A servo's case is open below once motor and electronics are in. This part closes it. Heights are from the finished base, y from the output axis, in mm.

- Joint at height 4: outline 20.3x41.1, centred on y −10.4. The case wall is 1.2 thick and has an inner rebate, 0.9 deep, starting 0.6 from its outer face. Round each screw a case boss of radius 2.2, run out into the corner, comes down to the joint and interrupts the rebate.
- Four 2 mm screws on 15.6x36.4 enter from below; heads 3.8x1.65 bear at 1.8 and stay above the base.
- Motor: 17 across, y −20.3, back face at 2.7. Solder tabs at x ±5.5 reach down to 1.5, and a rear boss 4.6 across to 1.7. Keep it from dropping if its adhesive fails.
- Circuit board: 17.4 wide, y −10.35 to 8.6, underside at 8.5; support it near its side edges.
- Rubber lead grommet at the +y end: neck 5.8 wide, 3.5 high when free, to be squeezed to 3 about height 4.8.
- Indoor dust.
- Quantity: 100,000 yearly.

A shallow ABS tray, injection moulded and parted at the joint, does all of this in one piece. The room for the motor's end is 17.4 mm across at its foot and runs up through the lip, drafted 0.5 degrees. If it ended at height 2.9, level with the steps over the screw heads, it would cut a groove 0.11 mm deep into each side wall, and the tool's core would catch in it. The lip keeps 0.8 mm there.

A lip 0.8 mm high enters the case's rebate, so that dust meets a step instead of a straight gap. The floor is 1.2 mm thick, which keeps 0.3 mm under the motor's tabs. Inside the tabs stands a ring 7.6 mm across; it ends 0.25 mm short of the motor, so it never presses on a sound joint but catches a loose motor.

Four slim posts rise along the side walls to 8.5 mm and carry the board by its edges. They are drafted 0.5 degrees, since they are the tallest features in the tool.

The corners are open from below and the screw heads sit 0.15 mm above the base. Solid bosses between heads and joint take the clamping. The lower part of the lead's notch is cut in the end wall, so that closing the cover squeezes the grommet.

CAD program (build123d, mm):

```python
"""Bottom cover."""

import math
from build123d import *

CASE_W, CASE_L, CASE_R = 20, 40.8, 1.2  # at the top joint
CASE_BACK = 10  # output axis to the lead end
CASE_Y = CASE_BACK - CASE_L / 2
WALL, DRAFT = 1.2, 0.5
SEAM = 0.15  # chamfer that marks both joints
LOWER_JOINT_Z, UPPER_JOINT_Z = 4, 22.2
SCREW_PITCH = (15.6, 36.4)
SCREW_Z = 1.8
SCREW_CLEAR = 2.3
SCREW_BOSS_R = 2.2
CORNERS = [(i * SCREW_PITCH[0] / 2, CASE_Y + j * SCREW_PITCH[1] / 2) for i in (-1, 1) for j in (-1, 1)]
BLEND = 0.3
ROOF = 1.1
STAGES = [(0.3, 9, 53, 20, 0.4, 0.07),
          (0.3, 11, 49, 20, 0.4, 0.07), (0.4, 10, 35, 25, 0.2, 0.055), (0.55, 10, 30, 25, 0.15, 0.05)]
CENTRES = [module * (pinion + wheel) / 2 for module, pinion, wheel, *_ in STAGES]
LONG_PIN_Y = -CENTRES[3]
MOTOR_Y = LONG_PIN_Y - CENTRES[0]
LIP_H, LIP_INSET = 0.8, 0.65
RIB_T = 0.9
MOTOR_D = 17
MOTOR_L = 18
MOTOR_Z = 20.7
CRADLE_R, CRADLE_GAP = 3.8, 0.25  # a ring in the bottom cover backs the motor up
BOARD_Z = 8.5
LEDGE_YS, LEDGE_X, LEDGE_T = (-9.4, 3.8), 7.8, 1.1
BASE_WALL, BASE_EDGE_R, HEAD_ROOM_R = 1.55, 0.8, 2.1
LEAD_Z = 4.8
NOTCH_W = 5.8
NOTCH_H = 3


def spread(height, angle=DRAFT):
    """How far a drafted wall moves over a height."""
    return height * math.tan(math.radians(angle))


FOOT = spread(UPPER_JOINT_Z - LOWER_JOINT_Z)  # the case is so much wider, a side, at the lower joint
ON_Z = (Align.CENTER, Align.CENTER, Align.MIN)


def level(z):
    return Plane.XY.offset(z)


def case_outline(z, grow=0.0):
    """The case's outline at a height, grown all round."""
    with BuildSketch(level(z)) as outline:
        with Locations((0, CASE_Y)):
            RectangleRounded(CASE_W + 2 * grow, CASE_L + 2 * grow, max(CASE_R + grow, 0.4))
    return outline.sketch


def corner_bosses(z, radius):
    """Four round bosses, each run out into its corner of the case."""
    with BuildSketch(level(z)) as bosses:
        for x, y in CORNERS:
            with Locations((x + math.copysign(radius, x), y + math.copysign(radius, y - CASE_Y))):
                RectangleRounded(4 * radius, 4 * radius, radius)
    return bosses.sketch


def corner_columns(radius, root_z, end_z):
    """The same bosses as drafted solids, with that radius at their root."""
    root = Plane((0, 0, root_z), z_dir=(0, 0, end_z - root_z))
    with BuildPart() as columns:
        for boss in corner_bosses(root_z, radius).faces():
            with BuildPart() as column:
                extrude(boss, amount=end_z - root_z, dir=(0, 0, 1))
                draft(column.faces().filter_by(Plane.XY, reverse=True), root, DRAFT)
    return columns.part


def lead_notch(height=NOTCH_H):
    """The grommet's neck, seen along the lead; it is widest at the lead's middle."""
    half, lean = NOTCH_W / 2, spread(height / 2, 4)
    with BuildSketch(Plane.XZ.offset(-CASE_BACK)) as notch:
        with Locations((0, LEAD_Z)):
            Polygon((half - lean, -height / 2), (half, 0), (half - lean, height / 2),
                    (lean - half, height / 2), (-half, 0), (lean - half, -height / 2), align=None)
    return notch.sketch


lip_z, step_z = LOWER_JOINT_Z + LIP_H, SCREW_Z + ROOF
with BuildPart() as cover:
    # Tray with a lip that enters the middle case
    extrude(case_outline(LOWER_JOINT_Z, FOOT), amount=-LOWER_JOINT_Z, taper=1)
    fillet(cover.edges().group_by(Axis.Z)[0], BASE_EDGE_R)
    chamfer(cover.edges().group_by(Axis.Z)[-1], SEAM)
    with BuildPart() as lip:
        extrude(case_outline(LOWER_JOINT_Z, FOOT - LIP_INSET), amount=LIP_H)
        chamfer(lip.edges().group_by(Axis.Z)[-1], SEAM)
        extrude(corner_bosses(LOWER_JOINT_Z, SCREW_BOSS_R + 0.2), amount=LIP_H, mode=Mode.SUBTRACT)
    with BuildPart(mode=Mode.SUBTRACT) as room:
        extrude(case_outline(lip_z, FOOT - BASE_WALL), amount=WALL - lip_z, taper=DRAFT)
        fillet(room.edges().group_by(Axis.Z)[0], BLEND)
        for radius, top in ((SCREW_BOSS_R, LOWER_JOINT_Z), (HEAD_ROOM_R + 1, step_z)):
            add(corner_columns(radius, WALL, top), mode=Mode.SUBTRACT)

    # Room for the motor's end, open up through the lip so that the core comes out, and the ring under it
    motor_end = MOTOR_Z - MOTOR_L - CRADLE_GAP
    motor_room_r = MOTOR_D / 2 + 0.2
    with Locations((0, MOTOR_Y, motor_end)):
        Cone(motor_room_r, motor_room_r + spread(lip_z - motor_end), lip_z - motor_end, align=ON_Z, mode=Mode.SUBTRACT)
    with BuildSketch(level(WALL)):
        with Locations((0, MOTOR_Y)):
            Circle(CRADLE_R)
            Circle(CRADLE_R - RIB_T, mode=Mode.SUBTRACT)
    extrude(amount=motor_end - WALL)

    # Four posts under the board
    with BuildSketch(level(WALL)):
        with Locations(*((LEDGE_X - 0.3, y) for y in LEDGE_YS)):
            Rectangle(CASE_W / 2 - WALL - LEDGE_X + 0.3, LEDGE_T + 0.3, align=(Align.MIN, Align.CENTER))
        mirror(about=Plane.YZ)
    extrude(amount=BOARD_Z - WALL, dir=(0, 0, 1), taper=DRAFT)

    # Open corners for the screw heads, their holes, and the lead's notch
    add(corner_columns(HEAD_ROOM_R, 0, SCREW_Z), mode=Mode.SUBTRACT)
    with Locations(*((x, y, SCREW_Z) for x, y in CORNERS)):
        Cylinder(SCREW_CLEAR / 2, LOWER_JOINT_Z - SCREW_Z, align=ON_Z, mode=Mode.SUBTRACT)
    extrude(lead_notch(), amount=2 * WALL, both=True, mode=Mode.SUBTRACT)

result = cover.part
```
